Both halves of a robot's lower universal joint use one design of fork: one is mounted on a shaft's end block, the other on the tool's bearing.

From the joint's centre, the mounting face is 26 mm away. It has a 10 mm bore, six M3 threads on a 17 mm circle and a 4 mm pin, 9 mm from the axis, that stands out up to 4 mm. The pin lies midway between two threads, in line with the fork's ears. On the tool side only the bearing's inner ring, 25 to 30 mm, touches. A fixed ring with a 34 mm bore surrounds it, 2 mm high, with screw heads from 19.1 mm radius outward.

The cross has 8 mm journals in 10 mm bushes, whose flanges, 1 mm thick, face each other 22 mm apart. Tilt is 45°; torque 14 N m, or 30 in a fault. The mating ears reach 18 mm out and 9 mm past their pin. 300 a year, damp cleaning.

Tilted torque also pries at the mounting: 14 × tan 45° = 14 N m, and 30 in a fault. Six countersunk M3 screws at 1.5 kN each hold a 29 mm face shut up to 9000 × (29² + 10²)/(8 × 29) = 36.5 N m on the block, and more on the bearing's ring.

The fork is milled from 6061-T6, with its round foot turned first, and is anodised. A 2.5 mm high boss of 29 mm presses only on the inner ring and lifts the 36 mm body 0.5 mm over the fixed ring. A 9.96 mm pilot centres it, and the pin sets its angle.

The gap is 24 mm. The floor, 19.5 mm from the centre, clears the mating ears, which dip to 19.1 mm at 45°; the screw heads are sunk in it for the same reason. That leaves a 6.5 mm foot. The ears are 18 mm wide.

CAD program (build123d, mm):

```python
"""Foot fork. Both halves of the lower joint. Six screws clamp its boss on the foot block, or on the tool bearing's inner ring."""

import math
from build123d import *

SIDES = (1, -1)
CLEARANCE = {3: 3.4, 4: 4.5, 5: 5.5, 6: 6.6, 8: 9}
SUNK_HEAD = 2.24
DRILL_POINT = 140
LEAD_IN = 0.5
PLAY = 0.04
SLIP = 0.02
FLANGE_SHOULDER_D = 29
FORK_D, FORK_GAP, EAR_W, EAR_ROOT, FORK_FLOOR, GAP_ROUND = 36, 24, 18, 10, 19.5, 1  # aluminium: at 45° of tilt an eye sees 72 MPa at 14 N m and 155 at a fault's 30 N m, and yields at 240
FOOT_T, FOOT_BOSS_T, FOOT_PILOT_D, FOOT_PILOT_L = 6.5, 2.5, 10, 3.5
FOOT_CIRCLE = 17
FOOT_M = 3
FOOT_PIN = 4
FOOT_PIN_R = 9
FOOT_PIN_DEPTH = 4.5
BUSH_D = 10
CUT = Mode.SUBTRACT
FLIP = Rot(180, 0, 0)


def turned(x, y, angle):
    c, s = math.cos(math.radians(angle)), math.sin(math.radians(angle))
    return x * c - y * s, x * s + y * c


def circle_of(diameter, angles):
    return [turned(diameter / 2, 0, a) for a in angles]


def spun(points):
    """A solid of revolution about z from its half section (r, z)."""
    with BuildPart(mode=Mode.PRIVATE) as solid:
        with BuildSketch(Plane.XZ) as section:
            Polygon(*points, align=None)
        revolve(section.sketch, Axis.Z)
    return solid.part


def ring(bore, outer, z0, z1):
    return spun([(bore / 2, z0), (outer / 2, z0), (outer / 2, z1), (bore / 2, z1)])


def point_length(d):
    return d / 2 / math.tan(math.radians(DRILL_POINT / 2))


def drilled(d, depth):
    """A blind hole below z = 0 with the drill's point."""
    return spun([(0, 0), (d / 2, 0), (d / 2, -depth), (0, -depth - point_length(d))])


def countersunk(m, depth):
    head, hole = SUNK_HEAD * m / 2, CLEARANCE[m] / 2
    return spun([(0, 0), (head, 0), (hole, hole - head), (hole, -depth), (0, -depth)])


FOOT_SCREWS_AT, FOOT_PIN_AT = circle_of(FOOT_CIRCLE, range(30, 360, 60)), (FOOT_PIN_R, 0)


def fork_blank(length):
    """A round body with two ears that widen into it; the pins' axis is x."""
    with BuildPart(mode=Mode.PRIVATE) as fork:
        with BuildSketch(Plane.YZ):
            Circle(EAR_W / 2)
            Rectangle(EAR_W, FORK_FLOOR, align=(Align.CENTER, Align.MAX))
            with Locations((0, -FORK_FLOOR)):
                Rectangle(EAR_W + 2 * EAR_ROOT, EAR_ROOT, align=(Align.CENTER, Align.MIN))
            with Locations(*[(side * (EAR_W / 2 + EAR_ROOT), EAR_ROOT - FORK_FLOOR) for side in SIDES]):
                Circle(EAR_ROOT, mode=CUT)
            Circle(BUSH_D / 2, mode=CUT)
        extrude(amount=FORK_D, both=True)
        with BuildSketch(Plane.XZ), Locations((0, -FORK_FLOOR)):
            RectangleRounded(FORK_GAP, FORK_D, GAP_ROUND, align=(Align.CENTER, Align.MIN))
        extrude(amount=FORK_D, both=True, mode=CUT)
        Cylinder(FORK_D / 2, 2 * FORK_D, mode=Mode.INTERSECT)
        add(ring(0, FORK_D, -FORK_FLOOR - length, -FORK_FLOOR))
    return fork.part


boss, pilot, end = FLANGE_SHOULDER_D / 2, (FOOT_PILOT_D - PLAY) / 2, -FORK_FLOOR - FOOT_T
with BuildPart() as fork:
    add(fork_blank(FOOT_T - FOOT_BOSS_T))
    with Locations((0, 0, end)):
        add(spun([(0, FOOT_BOSS_T), (boss, FOOT_BOSS_T), (boss, 0), (pilot, 0), (pilot, LEAD_IN - FOOT_PILOT_L), (pilot - LEAD_IN, -FOOT_PILOT_L), (0, -FOOT_PILOT_L)]))
    with Locations(*[(x, y, -FORK_FLOOR) for x, y in FOOT_SCREWS_AT]):
        add(countersunk(FOOT_M, FOOT_T), mode=CUT)
    with Locations(Pos(*FOOT_PIN_AT, end) * FLIP):
        add(drilled(FOOT_PIN + SLIP, FOOT_PIN_DEPTH), mode=CUT)

result = fork.part
```
